- Presses a filled sack down onto a gripper's fork so that it can't slide while the arm swings.
- Sacks are up to 700 mm long, of paper or woven plastic, and tear easily.
- Above: a guided ram with a flat underside of 74 × 156 mm and four M8 threads on 50 × 110 mm. The sack lies lengthwise along the 156 side.
- The fork's arms come within 69 mm of the ram's centre, on one long side.
- Force 310 N; stroke 200 mm at 300 mm/s.
- 800 a year.

A long, thin plate spreads the force along the sack. I make it 120 mm wide, which leaves 9 mm to the fork's arms, and about 609 mm long.

The ends turn up by 25° over 45 mm lips, so neither end digs in when the pad comes down or the sack shifts, and the corners are rounded to 15 mm. That calls for sheet that bends without cracking: 5052-H32, 4 mm thick, on a 5 mm inside radius. The plate overhangs the ram by 227 mm each way. With the force spread evenly, 115 N act at about 113 mm, which is 13 N m or 41 MPa, far below yield. Four 9 mm holes fit the ram. The piece is laser-cut, rounded along the underside's edges, bent twice and anodised.

The long edges don't turn up, and 520 mm of each lies on the sack, which they would cut if they were left square from the laser. So the underside's edges are rounded to 1.5 mm all round, after cutting and before bending.

The part in build123d (millimetres):

```python
"""Press pad. Its ends turn up and its underside's edges are rounded, so that they don't tear the sack."""

from build123d import *

CLEAR = {3: 3.4, 4: 4.5, 5: 5.5, 6: 6.6, 8: 9, 10: 11, 12: 13.5, 16: 17.5, 20: 22, 24: 25}
PRESS_HOLES = (50, 110)
PAD_W, PAD_FLAT, PAD_LIP, PAD_ANGLE, PAD_T, PAD_R, PAD_CORNER, PAD_EDGE = 120, 520, 45, 25, 4, 5, 15, 1.5


def corners_of(dx, dy, x=0, y=0):
    return [(x + i * dx / 2, y + j * dy / 2) for i in (-1, 1) for j in (-1, 1)]


bend = Vector(PAD_FLAT / 2, PAD_R + PAD_T)
with BuildPart() as pad:
    with BuildSketch(Plane.YZ):
        with BuildLine():
            ends = []
            for r in (PAD_R, PAD_R + PAD_T):
                arc = CenterArc(bend, r, -90, PAD_ANGLE)
                Line((0, bend.Y - r), arc @ 0)
                ends.append(PolarLine(arc @ 1, PAD_LIP, PAD_ANGLE) @ 1)
            Line(*ends)
            Line((0, 0), (0, PAD_T))
        make_face()
        mirror(about=Plane.YZ)
    extrude(amount=PAD_W / 2, both=True)
    fillet([edge for k in (0, -1) for edge in pad.faces().sort_by(Axis.Y)[k].edges().sort_by(SortBy.LENGTH)[:2]], PAD_CORNER)
    fillet(pad.edges().filter_by(Axis.Y).group_by(Axis.Z)[0], PAD_EDGE)  # from the long edges it runs on round the lips
    with Locations(*corners_of(*PRESS_HOLES)):
        Hole(CLEAR[8] / 2)

result = pad.part
```
